A reception robot's left upper arm is a hollow shell in two halves. The half next to the body carries the load, and that is yours. Measure from the shoulder axis and the robot's middle plane.

The shoulder mount ends 146 mm from the middle plane in a 32 mm round face, with four M4 threads on a 20 mm circle at 45 degrees. The elbow pin lies 82 mm ahead and 222 mm below. It is 18 mm across with an M5 thread, and its outer end is 235.5 mm from the middle plane.

The outer half closes over yours and covers all the screw heads. Its own three screws come from outside, at 72, 47 and 22 mm ahead of the shoulder and 179, 114 and 52 mm below it. They are 2.9 mm tapping screws, and there its seats meet your half 243, 224 and 203 mm from the middle plane. The arm's outer surface is given, about 300 mm long.

The arm does not move, but a visitor may pull the elbow down with 150 N. 1,000 a year.

The pull twists the shoulder joint with 150 N x 82 mm = 12.3 N m and bends it outwards with 150 N x 89.5 mm = 13.4 N m. This half therefore gets a 3.2 mm wall. It is moulded in ABS, drawn sideways from the tool.

At the shoulder a hollow pad, 48 mm across, comes in to the mount's face. Its floor is 4 mm thick with four 4.5 mm holes. Together with the pull itself, the twist puts about 335 N on the worst screw, or 21 MPa on the edge of its hole; ABS yields at roughly twice that. The outward bend is harder on the floor. It prises the joint open about the lower edge of the mount's face, 23 mm below the two upper screws, and pulls each of them with 13.4 N m / 23 mm / 2 = about 290 N. Between their heads and the pad's wall this bends the floor by roughly 30 MPa, which leaves the ABS only about 1.4 times in hand. A pull test must still confirm it. If the floor whitens or cracks, a steel disc 2 mm thick and 40 mm across goes under the four heads.

At the elbow a second pad has a recess 1 mm deep and 18.2 mm wide. The pin's end sits in it, so the pin's edge takes the side load and the M5 screw only clamps.

Three slim bosses take tapping screws from the outer half. Both pads are hollow, which avoids thick lumps that would sink.

The part in build123d (millimetres):

```python
"""Upper arm inner left, drawn in its place on the robot, which faces -X with its left side at -Y.
Z is the height above the floor, y = 0 is the middle plane, and the shoulder axis lies at x = 10, z = 1134."""

import functools
import math
from bisect import bisect
from build123d import *

BODY = [
    (100, -261, 0, 262, 0, 262, 0, 0), (200, -237, 0, 236, 0, 237, 0, 0), (300, -216, 0, 208, 0, 215, 0, 0),
    (400, -198, 0, 181, 0, 196, 0, 0), (500, -181, -1, 154, 0, 179, 0, 0.03), (600, -165, -2.5, 128, 0, 162, 0, 0.1),
    (700, -153, -5.5, 106, 0, 145, 0, 0.24), (800, -144, -11.5, 83, 0, 125, 0, 0.44), (880, -136, -16, 58, 0, 104, 0, 0.6),
    (935, -130, -16, 40, 0, 89, 0, 0.66), (985, -129, -20, 40, 0, 88, 1, 0.66), (1035, -138, -18, 70, 0, 108, 4, 0.6),
    (1095, -140, -14, 108, 0, 128, 6, 0.52), (1150, -128, -4, 130, 0, 134, 6, 0.46), (1190, -110, 2, 122, 0, 121, 6, 0.43),
    (1222, -92, 0, 101, 0, 96, 6, 0.42)]
NECK = [(1216, -1, 55, 111, 0, 56, 0, 0.42), (1228, 9, 57, 106, 0, 48, 0, 0.39), (1246, 16, 59, 102, 0, 42, 0, 0.28),
        (1274, 21, 60, 99, 0, 39, 0, 0.12), (1312, 23, 60, 97, 0, 37, 0, 0)]
HEAD = [(-36, 1309, 1385, 1459, 0, 70, 10, 0), (-28, 1299, 1385, 1463, 0, 77, 10, 0), (-10, 1290, 1385, 1466, 0, 85, 9, 0),
        (25, 1286, 1385, 1468, 0, 92, 8, 0), (70, 1290, 1386, 1464, 0, 94, 7, 0), (115, 1298, 1387, 1458, 0, 94, 6, 0),
        (162, 1310, 1390, 1452, 0, 93, 5, 0)]
FACE = [(-52, 1317, 1385, 1452, 0, 62, 10, 0), (-36, 1311, 1385, 1458, 0, 68, 10, 0)]
UPPER_ARM = [(882, -116, -80, -44, -261, 18, 5, 0), (930, -107, -67, -28, -256, 20, 5, 0), (985, -93, -47, 2, -245, 24, 5, 0),
             (1065, -68, -16, 36, -224, 28, 5, 0), (1130, -40, 8, 55, -198, 29, 5, 0), (1186, -18, 26, 68, -165, 26, 5, 0)]
FOREARM = [(-34, -42, 0, 38, -205, 17, 5, 0), (40, -47, 0, 56, -202, 20, 5, 0), (120, -52, 0, 58, -198, 22, 5, 0),
           (200, -50, -4, 42, -192, 20, 5, 0), (272, -33, -8, 17, -184, 16, 5, 0)]
WALL = 2.5  # moulded shells
SHOULDER = (10, 1134)
SHOULDER_END = 146
ARM_WALL, SHOULDER_FLOOR = 3.2, 4  # the inner half of the upper arm bears a visitor's pull
ELBOW, FOREARM_DROP = (-72, 912), 35
ELBOW_D = 18
ELBOW_OUT = 235.5
UPPER_SCREWS = [(-62, 955), (-37, 1020), (-12, 1082)]
FORE_SCREWS = [(45, 2), (128, 2)]
CLEAR = {3: 3.4, 4: 4.5, 5: 5.5, 6: 6.6, 8: 9}  # ISO 273 clearance holes
PILOT = 2.3  # for 2.9 mm tapping screws
ARM_PCD = 20


def sin(degrees):
    return math.sin(math.radians(degrees))


def cos(degrees):
    return math.cos(math.radians(degrees))


def tan(degrees):
    return math.tan(math.radians(degrees))


ALONG_HEAD = Plane((0, 0, 0), x_dir=(0, 0, 1), z_dir=(1, 0, 0))
ALONG_FOREARM = Plane((ELBOW[0], 0, ELBOW[1]), x_dir=(-sin(FOREARM_DROP), 0, cos(FOREARM_DROP)), z_dir=(-cos(FOREARM_DROP), 0, -sin(FOREARM_DROP)))
SKINS = {"body": (BODY, (0, 0), Plane.XY), "neck": (NECK, (0, 0), Plane.XY), "head": (HEAD, (0, 88), ALONG_HEAD),
         "face": (FACE, (0, 0), ALONG_HEAD), "upper arm": (UPPER_ARM, (32, 38), Plane.XY), "forearm": (FOREARM, (34, 36), ALONG_FOREARM)}


def row_at(rows, s):
    """The row at station s, on smooth curves through the given rows."""
    k = min(max(bisect([r[0] for r in rows], s) - 1, 0), len(rows) - 2)

    def rate(i):
        a, b = rows[max(i - 1, 0)], rows[min(i + 1, len(rows) - 1)]
        return [(v - u) / (b[0] - a[0]) for u, v in zip(a, b)]

    h = rows[k + 1][0] - rows[k][0]
    t = (s - rows[k][0]) / h
    return [(1 + 2 * t) * (1 - t) ** 2 * a + t * (1 - t) ** 2 * h * p + t * t * (3 - 2 * t) * b + t * t * (t - 1) * h * q
            for a, b, p, q in zip(rows[k], rows[k + 1], rate(k), rate(k + 1))]


def doming(name, s):
    """How far the domes at the ends have drawn the section in: 1 outside them, 0 at the tip."""
    rows, domes, _ = SKINS[name]
    return math.prod(math.sqrt(1 - (1 - left / depth) ** 2) for depth, left in zip(domes, (s - rows[0][0], rows[-1][0] - s)) if depth and left < depth)


def spot(name, s, turn):
    """The point of a skin at station s, so many degrees round from its high edge."""
    _, low, widest, high, centre, half, full, lean = row_at(SKINS[name][0], s)
    size = (1 + full / 100 * sin(2 * turn) ** 2) * doming(name, s)
    c = size * cos(turn)
    u = widest + (high - low) / 2 * c + ((high + low) / 2 - widest) * c * c
    return Vector(u, centre + half * size * sin(turn), s + lean * u)


def section(name, s, grow, arc):
    """A flat outline of the skin, grown square to its surface. An arc short of a full turn is closed by its chord."""
    closed = arc[1] - arc[0] == 360
    count = round((arc[1] - arc[0]) / 15)
    turns = [arc[0] + (arc[1] - arc[0]) * k / count for k in range(count + (not closed))]
    axis = Vector(-row_at(SKINS[name][0], s)[7], 0, 1).normalized()

    def normal(t):
        return (spot(name, s, t + 0.5) - spot(name, s, t - 0.5)).cross(spot(name, s + 0.002, t) - spot(name, s - 0.002, t)).normalized()

    shift = (sum(normal(t).dot(axis) for t in range(0, 360, 45)) / 8) ** 3 * (1 - doming(name, s) ** 4)
    points = []
    for t in turns:
        n = normal(t)
        flat = n - axis * n.dot(axis)
        points.append(spot(name, s, t) + (axis * shift + flat * ((1 - shift * n.dot(axis)) / flat.dot(flat))) * grow)
    curve = Edge.make_spline(points, periodic=closed, parameters=list(range(count + 1)))
    return SKINS[name][2] * Wire([curve] if closed else [curve, Edge.make_line(points[-1], points[0])])


@functools.cache
def hull(name, grow=0, arc=(0, 360), span=None):
    """A skin as a solid, or the part of it within an arc and a span of stations."""
    rows, domes, _ = SKINS[name]
    first, last = span or (rows[0][0], rows[-1][0])
    if any(domes):  # sections crowd toward a dome's tip
        a, b, steps = 4 if domes[0] else 25, 176 if domes[1] else 155, 20
        low, high = -1 if domes[0] else -cos(a), 1 if domes[1] else -cos(b)
        stations = [first + (last - first) * (-cos(a + (b - a) * k / steps) - low) / (high - low) for k in range(steps + 1)]
    else:
        stations = [r[0] for r in rows if first <= r[0] <= last]
        while len(stations) < 15:
            stations = sorted(stations + [(a + b) / 2 for a, b in zip(stations, stations[1:])])
    return Solid.make_loft([section(name, s, grow, arc) for s in stations])


def post(at, way, d, length, draft=0):
    """A round bar from a point, widening by its draft."""
    plane = Plane(at, z_dir=way)
    return Solid.make_cone(d / 2, d / 2 + length * tan(draft), length, plane) if draft else Solid.make_cylinder(d / 2, length, plane)


def across(xz, start, end, d, draft=0):
    """A round bar along Y."""
    return post((xz[0], start, xz[1]), (0, end - start, 0), d, abs(end - start), draft)


def circle_of(centre, pcd, count, first=90):
    return [(centre[0] + pcd / 2 * cos(first + 360 * k / count), centre[1] + pcd / 2 * sin(first + 360 * k / count)) for k in range(count)]


def on_forearm(along, aside):
    point = ALONG_FOREARM.from_local_coords((aside, 0, along))
    return point.X, point.Z


def arm_screws(name):
    """Where the halves of an arm shell are screwed together: the place seen from the side, and the y at which they meet."""
    places = [(at, at[1]) for at in UPPER_SCREWS] if name == "upper arm" else [(on_forearm(*at), at[0]) for at in FORE_SCREWS]
    return [(at, round(sum(row_at(SKINS[name][0], s)[4:6])) - 13) for at, s in places]


def inner_half(name, pads, wall=WALL):
    """The half toward the body, with screw bosses and hollow pads (place, y of the face, y of the root, diameter, floor)."""
    with BuildPart() as half:
        add(hull(name, 0, (0, 180)))
        add([across(at, face, root, d, 2) for at, face, root, d, _ in pads])
        with BuildPart(mode=Mode.SUBTRACT):
            add(hull(name, -wall, (-90, 270)))
            add([across(at, face - floor, root - 1, d - 2 * wall, 2) for at, face, root, d, floor in pads])
            add([across(at, y, y + 25, 6, 1) for at, y in arm_screws(name)], mode=Mode.SUBTRACT)
        add([across(at, y + 9.5, y, PILOT - 0.1, 0.6) for at, y in arm_screws(name)], mode=Mode.SUBTRACT)
    return half.part


@functools.cache
def make_upper_arm_inner_left():
    with BuildPart() as half:
        add(inner_half("upper arm", [(SHOULDER, -SHOULDER_END, -186, 48, SHOULDER_FLOOR), (ELBOW, 1 - ELBOW_OUT, -252, ELBOW_D + 5, WALL + 1)], ARM_WALL))
        add(across(ELBOW, -ELBOW_OUT, 2 - ELBOW_OUT, ELBOW_D + 0.2, 10), mode=Mode.SUBTRACT)
        holes = [across(at, -140, -152, CLEAR[4]) for at in circle_of(SHOULDER, ARM_PCD, 4, 45)]
        add([*holes, across(ELBOW, -230, -242, CLEAR[5])], mode=Mode.SUBTRACT)
    return half.part


result = make_upper_arm_inner_left()
```
